A small servomotor rolls a robot's forearm through a gear train. This part is the gear on its shaft.

Distances run from the motor's mounting face.

- Motor shaft: 8.98 mm, 24 mm long, with a 3 mm cross hole at 10 mm.
- The motor's mounting plate surrounds the first 8 mm, with a 40 mm hole round the shaft.
- Driven wheel: module 0.8, 88 teeth, from 15 to 25 mm, with its axis 42.4 mm away.
- Torque: 0.84 N m continuous and 2.5 N m at the peak, in both directions, at about 3,000 rpm.
- The gear must not slip or creep along the shaft.
- Packed in grease. 50 a year.

Module 0.8 at 42.4 mm from an 88-tooth wheel leaves 18 teeth, with a 16 mm tip diameter. On a 9 mm bore that keeps 1.7 mm of steel under the tooth roots, too little for a keyway. The motor's cross hole suits a pin better.

The pin goes through a plain hub, 12 mm across and 8 mm long, behind the teeth. At the peak each side of the pin carries 2.5 / 0.009 = 280 N. The pin also fixes the gear along the shaft. The hub is slimmer than the 12.4 mm root diameter, so the hob can run out over it.

The teeth are 10 mm wide and end level with the shaft, and 9 mm of them meet the wheel. I make the pinion of 16MnCr5, case-hardened because it turns almost five times for each turn of its wheel. The bore is ground afterwards.

The part in CadQuery (millimetres):

```python
"""Roll pinion. The motor's mounting face lies at z = 122, and its shaft points to +z."""

import math
import cadquery as cq


def polar(radius, angle):
    return radius * math.cos(math.radians(angle)), radius * math.sin(math.radians(angle))


PRESSURE_ANGLE = 20
WIDE_BACKLASH = 0.03  # on each wheel in the upper arm, whose centres can't be set: a mesh bears 0.08 of centre error, and dowels, bores and run-out make 0.06


def flank(module, teeth, shift=0, over=0.0, backlash=WIDE_BACKLASH):
    """Root, then five points up an involute flank: (radius, half the tooth's angle)."""
    alpha, pitch = math.radians(PRESSURE_ANGLE), module * teeth / 2
    base, root, tip = pitch * math.cos(alpha), pitch - module * (1.25 - shift), pitch + module * (1 + shift + over)
    involute = lambda a: math.tan(a) - a
    half = lambda r: math.degrees((module * (math.pi / 2 + 2 * shift * math.tan(alpha)) - backlash) / (2 * pitch) + involute(alpha) - involute(math.acos(min(base / r, 1))))
    return [(r, half(r)) for r in (root + (tip - root) * k / 5 for k in range(6))]


def tooth_gap(module, teeth, start, end):
    """The gap next to the tooth that stands on +X."""
    points, step = flank(module, teeth, over=0.05), 360 / teeth
    near, far = [polar(r, a) for r, a in points], [polar(r, step - a) for r, a in points]
    return (
        cq.Workplane("XY", origin=(0, 0, start))
        .moveTo(*near[0])
        .spline(near[1:], includeCurrent=True)
        .threePointArc(polar(points[-1][0] + 0.1, step / 2), far[-1])
        .spline(far[-2::-1], includeCurrent=True)
        .close()
        .extrude(end - start)
    )


MODULE, TEETH = 0.8, 18
START, END = 136, 146  # the toothed length
BOTTOM = START - 8
HUB = 12
SHAFT = 9
PIN, PIN_LEVEL = 3, 10
GEAR_PLATE_SEAT = 122
LEAD = 0.3  # chamfer on each open edge

hub, tip, bore = HUB / 2, MODULE * (TEETH + 2) / 2, SHAFT / 2

# The half section, up the outside and down the inside
piece = (
    cq.Workplane("XZ")
    .polyline([
        (bore + LEAD, BOTTOM),
        (hub - LEAD, BOTTOM),
        (hub, BOTTOM + LEAD),
        (hub, START),
        (tip - LEAD, START),
        (tip, START + LEAD),
        (tip, END - LEAD),
        (tip - LEAD, END),
        (bore + LEAD, END),
        (bore, END - LEAD),
        (bore, BOTTOM + LEAD),
    ])
    .close()
    .revolve(360, (0, 0, 0), (0, 1, 0))
)

# Pin hole, across the hub
pin_hole = cq.Workplane("YZ", origin=(0, 0, GEAR_PLATE_SEAT + PIN_LEVEL)).circle(PIN / 2).extrude(HUB, both=True)
piece = piece.cut(pin_hole)

# Teeth
gap = tooth_gap(MODULE, TEETH, START, END)
for k in range(TEETH):
    piece = piece.cut(gap.rotate((0, 0, 0), (0, 0, 1), k * 360 / TEETH), clean=False)

result = piece.clean()
```
